- Yearly need: 10,000. It passes a servo motor's torque from the first mesh to the second.
- Axle: a fixed hardened pin, 0.78 mm. Datum: the thrust face round the pin, z upward; the next gear on the pin starts at z 1.54. End play 0.04 mm at each face.
- Driven by a 10-tooth pinion, module 0.12, shift +0.5 module, 3.0 mm away, present from z -0.10 to 1.25.
- Drives a 59-tooth wheel, module 0.12, shift -0.5 module, 4.2 mm away on the opposite side, from z 0.74 to 1.34.
- Under that wheel, on its axis, stands a bush head 3.2 mm across, up to z 0.70.
- Pressure angle 20°. 3.5 mN m at stall, 10,800 rpm, greased, reversing.
- The shop hobs nothing under module 0.3.

The centres settle the teeth: 3.0 mm at module 0.12 makes 50 in all, so the wheel has 40; 4.2 mm makes 70, so the pinion has 11. Both are moulded as one piece in stainless steel 420 and hardened, which needs no joint between them.

The wheel is 0.5 mm thick and ends 0.2 mm under the neighbouring wheel. Its tip circle of 4.94 mm passes the bush head with 0.13 mm to spare. The pinion's root is 1.10 mm, so only 0.155 mm stands round the bore; the load there is 3.5 / 0.66 = 5.3 N.

The total length of 1.46 mm leaves 0.04 mm at each end. The bore is 0.794 mm, for 0.014 mm of play, and is moulded with the teeth so that they share an axis. Moulding scatters on that scale, so each bore is sorted on a plug gauge.

The part in CadQuery (millimetres):

```python
"""First gear. z = 0 is the wheel's underside, 0.04 above the thrust face; the driving pinion lies toward +X."""

import math
import cadquery as cq

HEIGHT = 21.45
SMALL_CHAMFER = 0.1
STAGES = [(0.12, 10, 40), (0.12, 11, 59), (0.15, 14, 42), (0.2, 10, 32)]
BACKLASH = [0.024, 0.024, 0.02, 0.016]  # takes up the sintered teeth's scatter; it comes off the wheels
FACES = [0.5, 0.6, 1.0, 2.0]
PRESSURE_ANGLE = 20
SHIFT, PINION_DEPTHS, WHEEL_DEPTHS = 0.5, (0.9, 1.4), (1.1, 1.25)  # in modules: (addendum, dedendum)
BEARING_W = 2.5
LIP_T = 0.4
BEARING_Z = HEIGHT - LIP_T - BEARING_W
ABUTMENT_H = 0.55
END_PLAY = 0.04
WHEEL_GAP = 0.2
OUTPUT_Z = BEARING_Z - ABUTMENT_H - FACES[3]
THIRD_Z = OUTPUT_Z - WHEEL_GAP - FACES[2]
SECOND_Z = THIRD_Z - WHEEL_GAP - FACES[1]
FIRST_Z = SECOND_Z - WHEEL_GAP - FACES[0]
FIRST_L = THIRD_Z - END_PLAY - FIRST_Z
PIN_BORE = 0.794


def level(z):
    return cq.Workplane("XY", origin=(0, 0, z))


def gear_outline(workplane, module, teeth, shift, depths, thinning, first_tooth):
    """Involute teeth; each root is one arc, tangent to both flanks. first_tooth is the angle at which one tooth points."""
    alpha, pitch_r, (addendum, dedendum) = math.radians(PRESSURE_ANGLE), module * teeth / 2, depths
    base_r, tip_r, root_r = pitch_r * math.cos(alpha), pitch_r + module * (addendum + shift), pitch_r - module * (dedendum - shift)
    thickness = module * (math.pi / 2 + 2 * shift * math.tan(alpha)) - thinning

    def half_angle(r):
        roll = math.acos(min(base_r / r, 1))
        return thickness / (2 * pitch_r) + math.tan(alpha) - alpha - math.tan(roll) + roll

    def polar(r, angle):
        return r * math.cos(angle), r * math.sin(angle)

    # The root's arc meets the flank at foot_r: on the straight part under the base circle, or else on the involute
    half_gap = math.pi / teeth - half_angle(base_r)
    round_r = root_r * math.sin(half_gap) / (1 - math.sin(half_gap))
    foot_r = (root_r + round_r) * math.cos(half_gap)
    if foot_r > base_r:
        for _ in range(10):
            roll = math.acos(base_r / (root_r + round_r))
            round_r = base_r * (half_gap + math.tan(roll) - roll)
        foot_r = math.hypot(base_r, base_r * math.tan(roll) - round_r)
    start_r = max(base_r, foot_r)
    radii = [start_r + (tip_r - start_r) * f for f in (0, 0.15, 0.4, 0.7, 1)]
    step, foot, tip = 2 * math.pi / teeth, half_angle(start_r), half_angle(tip_r)
    outline = workplane.moveTo(*polar(foot_r, math.radians(first_tooth) - foot))
    for k in range(teeth):
        middle = math.radians(first_tooth) + k * step
        if foot_r < start_r:
            outline = outline.lineTo(*polar(start_r, middle - foot))
        outline = (
            outline
            .spline([polar(r, middle - half_angle(r)) for r in radii[1:]], includeCurrent=True)
            .threePointArc(polar(tip_r, middle), polar(tip_r, middle + tip))
            .spline([polar(r, middle + half_angle(r)) for r in radii[-2::-1]], includeCurrent=True)
        )
        if foot_r < start_r:
            outline = outline.lineTo(*polar(foot_r, middle + foot))
        outline = outline.threePointArc(polar(root_r, middle + step / 2), polar(foot_r, middle + step - foot))
    return outline.close()


def pinion_outline(workplane, stage, mate):
    """A tooth points at the mating wheel, which lies at the angle mate."""
    module, teeth, _ = STAGES[stage]
    return gear_outline(workplane, module, teeth, SHIFT, PINION_DEPTHS, 0, mate)


def wheel_outline(workplane, stage, mate):
    """A gap faces the mating pinion, which lies at the angle mate."""
    module, _, teeth = STAGES[stage]
    return gear_outline(workplane, module, teeth, -SHIFT, WHEEL_DEPTHS, BACKLASH[stage], mate + 180 / teeth)


stage = 0
driven_from = 0
drives_toward = 180
length = FIRST_L
bore = PIN_BORE
lead_in = SMALL_CHAMFER / 2

wheel = wheel_outline(level(0), stage, driven_from).extrude(FACES[stage])
pinion = pinion_outline(level(FACES[stage]), stage + 1, drives_toward).extrude(length - FACES[stage])

result = (
    wheel.union(pinion)
    .faces(">Z").workplane(origin=(0, 0, length))
    .cskHole(bore, bore + 2 * lead_in, 90)
)
```
